Behind a magnetizing coil, two 800 V pulse cables bolt to copper terminal plates. This block carries the plates above an earthed 6 mm steel floor, which can be tapped.

In mm: x from the middle, y rearward from the front limit, z from the floor.

- Plates: 30 × 4, y 3 to 45, at x = ±38, undersides at z = 21. Two M4 × 12 screws each, 21 apart, at y = 11.
- Coil leads: from the front, 7.6 × 7 with insulation, brazed under the plates up to y = 21.
- Bolts: M10 × 20 from above at y = 32, tips down to z = 9.2, 15 N·m. Nuts, 16 × 8.4, must be renewable with the plates fitted.
- Cables: lie at z = 25 under a clamp at y 70 to 90, whose M6 screws enter the floor at x = ±60, y = 80.
- Cover: 171 wide inside, removed for cabling; M4 screws enter the block's +x side at y = 30 and 65, z = 12.5.
- Interlock strip: 2.2 mm tapping screw, x = 76, y = 48.
- Insulation: 2.6 kV.
- Yearly: 60.

The block must insulate, hold threads and keep the nuts from turning. Phenolic laminate does all three, milled from 25 mm sheet. At 170.6 × 90 mm it fits the cover with 0.2 mm each side and reaches under the clamp.

- **Plate grooves**, 30.5 mm wide and 4 mm deep, stop the plates turning with the bolts. They run 6 mm past the plates, so the 5.5 mm corner radii miss the square copper corners.
- **Nut slots** are 16.2 mm wide and 8.6 mm deep under the plates. The 0.2 mm of play lets each nut pull up against copper, so the bolt squeezes only metal. The slots run on to y = 67, where a nut slides out behind its plate.
- **Lead slots**, 11 mm wide, open to the front.
- **Bolt-tip holes** stop 8 mm above the floor: 2.6 kV / 8 mm = 0.33 kV/mm.
- **Side holes**, 6 mm, take brass inserts, as the cover comes off repeatedly.

Two M6 screws near the front corners hold the block while the clamp is off, well outside the live plates.

The model, in build123d:

```python
"""Terminal block."""

from build123d import *

CLEAR = {4: 4.5, 6: 6.6, 8: 9, 10: 11}  # ISO 273 medium
PLAY = 0.2
LEAD_X = 38
COVER_W = 174
COVER_T = 1.5
COVER_IN = COVER_W - 2 * COVER_T
BLOCK_W, BLOCK_L, BLOCK_T = COVER_IN - 2 * PLAY, 90, 25
CLAMP_T = 20
LEAD_W = 30
LEAD_T = 4
LEAD_L = 42
LEAD_Z = BLOCK_T - LEAD_T
LEAD_Y, LEAD_SCREW_Y, POST_Y, CLAMP_Y = 3, 11, 32, BLOCK_L - CLAMP_T / 2  # from the front of the block
LEAD_SCREWS = (-10.5, 10.5)
BAR_SCREWS = [(x + dx, LEAD_SCREW_Y) for x in (-LEAD_X, LEAD_X) for dx in LEAD_SCREWS]
GROOVE, SLOT_W = (LEAD_W + 0.5, 2 * (LEAD_Y + LEAD_L + 6), 5.5), 11
NUT_SLOT, NUT_SLOT_Y, NUT_DEPTH = (16.2, 46, 5.5), 44, 8.6  # holds an M10 nut, ISO 4032, which slides out behind the lead
TIP_D, TIP_Z = 12, 8  # room for the bolt's tip, with laminate left over the floor
INTERLOCK = (76, 48)
BLOCK_SCREWS = [(x, 12) for x in (-76, 76)]
CLAMP_SCREWS = [(x, CLAMP_Y) for x in (-60, 60)]
COVER_SCREWS, COVER_SCREW_Z = (30, 65), BLOCK_T / 2
BUSH_PILOT = 6
TAPPING_PILOT = 1.8
BLIND = 11
FOOT = (Align.CENTER, Align.MIN)
SIDES = (-1, 1)

with BuildPart() as block:
    with BuildSketch():
        Rectangle(BLOCK_W, BLOCK_L, align=FOOT)
    extrude(amount=BLOCK_T)
    with BuildSketch(Plane.XY.offset(LEAD_Z)), GridLocations(2 * LEAD_X, 0, 2, 1):
        RectangleRounded(*GROOVE)
    extrude(amount=LEAD_T, mode=Mode.SUBTRACT)
    with BuildSketch(Plane.XY.offset(LEAD_Z - NUT_DEPTH)), GridLocations(2 * LEAD_X, 0, 2, 1):
        Rectangle(SLOT_W, POST_Y, align=FOOT)
        with Locations((0, NUT_SLOT_Y)):
            RectangleRounded(*NUT_SLOT)
    extrude(amount=NUT_DEPTH + LEAD_T, mode=Mode.SUBTRACT)
    with Locations([(s * LEAD_X, POST_Y, BLOCK_T) for s in SIDES]):
        Hole(TIP_D / 2, BLOCK_T - TIP_Z)
    with Locations([(x, y, LEAD_Z) for x, y in BAR_SCREWS]):
        Hole(4 / 2, BLIND)  # M4
    with Locations([Location((BLOCK_W / 2, y, COVER_SCREW_Z), (0, 90, 0)) for y in COVER_SCREWS]):
        Hole(BUSH_PILOT / 2, BLIND)
    with Locations((*INTERLOCK, BLOCK_T)):
        Hole(TAPPING_PILOT / 2, BLIND)
    with Locations(BLOCK_SCREWS + CLAMP_SCREWS):
        Hole(CLEAR[6] / 2)

result = block.part
```
